- This lid closes the electronics bay of a small quadcopter and carries its battery.
- Datum: middle of the machine; y points rearward; z = 0 on the lid's underside.
- M3 standoffs below at (±6, -29) and (±10, 64), screwed from above. Two props, 3.5 mm across, only touch at (±10, 29).
- Two camera plates, 2 mm thick with inner faces at x = ±10, support the underside from y = -37 to -15. Each has a tab 6 mm long and 1.7 mm high, centred at y = -20.5.
- A foam pad, 29 mm wide, is stuck on top from y = -24 to 46 and must lie flat. A 15 mm strap passes round lid and battery.
- A duct's ear sits under each rear screw.
- Battery load: 11 N down in a hard landing.
- The lid must come off between the lips of the propeller ducts. They are 32 mm apart at its nose and 35 mm at the rear of the battery, and close to 30 mm only ahead of the lid, at y = -46.5. Their crests stand 8.5 mm above the lid's underside.
- Dry use; 400 a year.

The tabs come up under the pad, so the plate must be thicker than their 1.7 mm. I take 2 mm phenolic laminate, drilled and routed from sheet, 104 mm long and 30 mm wide.

Four windows under the pad save weight. They leave side rails of at least 4.5 mm, and a 9 mm crossbar over the two props. With 11 N in the middle of the 58 mm between front standoffs and props, the moment is 160 N mm. The two rails have a section modulus of 6 mm³, so they see 27 MPa, which the laminate bears easily. Without the props the span would be 93 mm and the stress 43 MPa.

The tab slots have 0.3 mm of play and relieved corners, because a round cutter cannot leave a square one. Only the four M3 screws need holes, of 3.2 mm, and all of them lie clear of the pad.

At 30 mm wide, the lid's nose rises between the lips with 1 mm to spare on each side. The tail must then come about 9 mm forward to leave the ears. That brings the nose to where the lips leave it almost no play, so it has to be raised over their crests on the way, not pushed between them. The tail then lifts out with 2.5 mm on each side.

The part in build123d (millimetres):

```python
"""Top plate. Held by four screws in plain view. With them out, its nose lifts off the cage's tabs and it draws forward from under the ducts' ears."""

from build123d import *

TOP_T = 2
CAGE_T = 2
M3_CLEAR = 3.2
TAB_L = 6
SLOT_PLAY = 0.3
RELIEF_R, RELIEF_INSET = 0.8, 0.52  # dog-bones in the corners of slots and tabs
WINDOW_R = 3
TOP_W = 30
TAIL_Y = 68
CORNER_R = 3
TOP_NOSE_Y, TOP_NOSE_R = -36, 2
FRONT_POST, REAR_POST = (6, -29), (10, 64)
TOP_WINDOWS = ((-18.5, 14, 8), (-2.5, 21, 18), (17, 21, 15), (39, 21, 11))  # under the pad: y, width, length
CAGE_W = 20  # bay for a 20 mm micro camera, or a 19 mm one with a washer at each side
TOP_TAB_Y = -20.5


def pair(x, y):
    return [(-x, y), (x, y)]


NOSE_POSTS = pair(*FRONT_POST)
TAIL_POSTS = pair(*REAR_POST)
BODY_POSTS = NOSE_POSTS + TAIL_POSTS
CAGE_IN = CAGE_W / 2


def near(sketch, *places):
    """The sketch's corners nearest to these places."""
    return [sketch.vertices().sort_by_distance((x, y, 0))[0] for x, y in places]


def tab_slot(along_x, along_y):
    """A slot for a tab of this section, with its play and a dog-bone at each corner."""
    with BuildSketch(mode=Mode.PRIVATE) as slot:
        Rectangle(along_x + SLOT_PLAY, along_y + SLOT_PLAY)
        with GridLocations(along_x + SLOT_PLAY - 2 * RELIEF_INSET, along_y + SLOT_PLAY - 2 * RELIEF_INSET, 2, 2):
            Circle(RELIEF_R)
    return slot.sketch


with BuildPart() as top:
    with BuildSketch() as plan:
        with Locations((0, TOP_NOSE_Y)):
            Rectangle(TOP_W, TAIL_Y - TOP_NOSE_Y, align=(Align.CENTER, Align.MIN))
        fillet(near(plan, *pair(TOP_W / 2, TOP_NOSE_Y)), TOP_NOSE_R)
        fillet(near(plan, *pair(TOP_W / 2, TAIL_Y)), CORNER_R)
        for y, width, length in TOP_WINDOWS:
            with Locations((0, y)):
                RectangleRounded(width, length, WINDOW_R, mode=Mode.SUBTRACT)
        slot = tab_slot(CAGE_T, TAB_L)
        with Locations(*pair(CAGE_IN + CAGE_T / 2, TOP_TAB_Y)):
            add(slot, mode=Mode.SUBTRACT)
    extrude(amount=TOP_T)
    with Locations(*BODY_POSTS):
        Hole(M3_CLEAR / 2)

result = top.part
```
